- Each of two posts on an underwater vehicle carries a thruster. This part stays the post toward the bow.
- Datum: y positive aft, z up; all axes lie in one upright plane.
- Post: upright tube, 25 mm outside, 2 mm wall, at y -335. Its foot is at z -447. The brace may meet it no higher than z -217, where the thruster's clamp begins.
- Hoop: 25 mm tube, sloping from (-580, -250) down to (-390, -460).
- Load: coral pushes the thruster with 260 N fore and aft, at z -65. The thruster's own axis is upright, 100 mm outboard of the plane of the tubes.
- Sea water to 20 m.
- Quantity: two a year.

Unstayed, the post would take 260 N x 382 mm = 99 N m at its foot, or 129 MPa, more than welded 6061 bears. The higher the brace meets it, the less of it is left to bend. At z -240 the brace's 25 mm tube ends just below the clamp, and the bending falls to 260 x 175 mm = 46 N m, or 59 MPa.

The brace runs forward and slightly down to the hoop's slope, at about (-540, -295), 212 mm between axes. Along its length it carries about 600 N, which on 145 mm² is 4 MPa. But the push comes 100 mm outboard of the post and twists it with 260 N x 100 mm = 26 N m. That raises the post's 59 MPa to 66, and bends the brace sideways, with 26 N m if it takes the whole twist. The brace is welded to the post and about as long as the piece of post below it, so it also takes about half of the 46 N m, 23 N m in the upright plane. Together these are √(23² + 26²) = 35 N m, or 45 MPa, so about 49 MPa in all. A smaller tube would do, but 25 x 2 mm is the post's own stock. The notch cutter is the same for either, as its size follows the tubes that the brace meets.

The ends meet their tubes at different angles, 75° at the post and 63° at the hoop, so each notch is cut on its own slant. Both ends are sawn 6.5 mm short of the axis they meet, to keep the lips blunt for welding.

The model, in build123d:

```python
"""Post brace: x runs down it from the post's axis, at the brief's y -335 and z -240, to the axis of the hoop's slope (the bilge); z points up, square to x."""

from math import hypot
from build123d import *

TUBE_D = 25
TUBE_WALL = 2
TUBE_R = TUBE_D / 2
NOTCH_TRIM = 6.5  # a notched tube is sawn this far short of the axis that it meets
CAGE_Y = 580
CAGE_BOTTOM = -460
BILGE_RUN = 190
BILGE_RISE = 210
BILGE_L = hypot(BILGE_RUN, BILGE_RISE)
STERN_FOOT = 165
BRACE_FOOT = 60
BRACE_FOOT_AT, STERN_FOOT_AT = ((end * (CAGE_Y - BILGE_RUN * down / BILGE_L), CAGE_BOTTOM + BILGE_RISE * (1 - down / BILGE_L)) for end, down in ((-1, BRACE_FOOT), (1, STERN_FOOT)))
BRACE_Z = -240
FORE_Y = -335
UP = (0, 0, 1)


def tube_stock(x0, x1):
    with BuildSketch(Plane.YZ.offset(x0)) as section:
        Circle(TUBE_R)
        Circle(TUBE_R - TUBE_WALL, mode=Mode.SUBTRACT)
    extrude(section.sketch, x1 - x0)


def notch(at, along):
    with Locations(Plane(at, z_dir=along)):
        Cylinder(TUBE_R, 4 * TUBE_D, rotation=(0, 0, 17), mode=Mode.SUBTRACT)


def notched_tube(length, along=UP, far=None):
    with BuildPart() as part:
        tube_stock(NOTCH_TRIM, length - NOTCH_TRIM)
        notch((0, 0, 0), along)
        notch((length, 0, 0), far or along)
    return part.part


def brace_lay():
    """The brace's length, and the ways that the post and the bilge run in its own coordinates."""
    span = Vector(BRACE_FOOT_AT) - Vector(FORE_Y, BRACE_Z)
    ways = [Vector(0, 1), Vector(-BILGE_RUN, BILGE_RISE) / BILGE_L]
    return span.length, *((way.dot(span) / span.length, 0, abs(way.cross(span).Z) / span.length) for way in ways)


result = notched_tube(*brace_lay())
```
